Could you do a cover for the top of the loader's arm? The arm's top flange has two openings, each 260 x 90 mm, through which we reach the cables inside. Their centres are 800 mm apart on the arm's centreline. The flange is 6 mm thick and lies in a channel: the arm's side plates stand up 15 mm above it, 192 mm apart, and are welded to it along both edges.

The cover keeps dust and cut scrap out. It carries nothing, but it gets taken off whenever a cable is changed, by one person on a ladder. Nothing should stand above the side plates. One per loader, 60 a year.

One cover over both openings is quicker to take off than two, and at 1250 x 180 mm in 2 mm sheet it weighs 3.5 kg, which one hand can manage on a ladder. DC01 is enough, as it carries no load. It is a flat laser-cut piece with 5 mm corners.

The width leaves 6 mm on each side of the channel, so the cover lies flat on the flange and doesn't ride on the weld seams.

Eight 6.6 mm holes for M6 screws stand 76 mm from the centreline, in pairs 200 and 600 mm either way from the middle. Every opening thus has a pair of screws before and behind it, 70 mm from its ends. The 6 mm flange can be tapped for them. With low button heads, everything stays about 5 mm high in the 15 mm channel.

The model, in build123d:

```python
"""Arm cover."""

from build123d import *

SIDES = (-1, 1)
CLEAR = {4: 4.5, 5: 5.5, 6: 6.6, 8: 9, 10: 11, 12: 13.5, 16: 17.5, 20: 21}
ARM_COVER = (1250, 180)
ARM_COVER_T = 2
ARM_COVER_SCREWS = [(x, s * 76) for x in (-600, -200, 200, 600) for s in SIDES]


def circles(d, centres):
    """Round holes in the open sketch."""
    with Locations(*centres):
        Circle(d / 2, mode=Mode.SUBTRACT)


with BuildPart() as cover:
    with BuildSketch():
        RectangleRounded(*ARM_COVER, 5)
        circles(CLEAR[6], ARM_COVER_SCREWS)
    extrude(amount=ARM_COVER_T)

result = cover.part
```
